In a holding brake, three distance pieces stand between the magnet body and a fixed counter plate. They set the air gap and keep the armature from turning.

- They stand on radius 38.2 mm, each with an M4 screw through it.
- Between the two faces lie the armature (4.8 mm), a friction disc with its linings (6.0 mm) and the air gap, 0.2 mm within 0.02.
- The friction disc turns beside them and is 68 mm across. The magnet body ends at 85 mm across.
- The armature slides along them by 0.2 to 0.4 mm and will be notched to suit. It passes 5.95 N m to them at the linings' usual friction of 0.4, in the worst case all to one. The counter plate, held by the three screws alone, passes as much again, shared by all three.
- Dry, with lining dust.
- 9,000 a year.

Length is what matters here: 4.8 + 6.0 + 0.2 = 11.0 mm. Armature and disc vary by more than the 0.02 mm allowed, so each set is ground to suit the measured parts.

The piece is a plain sleeve, drilled and parted from bright bar of 11SMnPb30, which cuts quickly and leaves a smooth drawn surface for the armature to slide on.

- The outside is 7 mm. At radius 38.2 that leaves 0.7 mm to the turning disc and stays inside the magnet body's edge.
- The bore is 4.2 mm, close round the M4 screw, so the sleeve cannot wander. The wall of 1.4 mm gives the end faces 25 mm² under the screw's pull.
- If one sleeve takes the whole armature torque, it sees 5.95/0.0382 = 156 N. Its third of the counter plate's torque adds 52 N. The sum of 208 N is little for this section.

The model, in CadQuery:

```python
"""Brake spacer."""

import cadquery as cq

CLEAR = {3: 3.4, 4: 4.5}
AIR_GAP = 0.2
ARMATURE_T = 4.8
CARRIER_T = 2.8
LINING_T = 1.6
DISC_T = CARRIER_T + 2 * LINING_T
SPACER_D = 7
SPACER_L = AIR_GAP + ARMATURE_T + DISC_T


result = (
    cq.Workplane("XY")
    .circle(SPACER_D / 2)
    .circle((CLEAR[4] - 0.3) / 2)
    .extrude(SPACER_L)
)
```
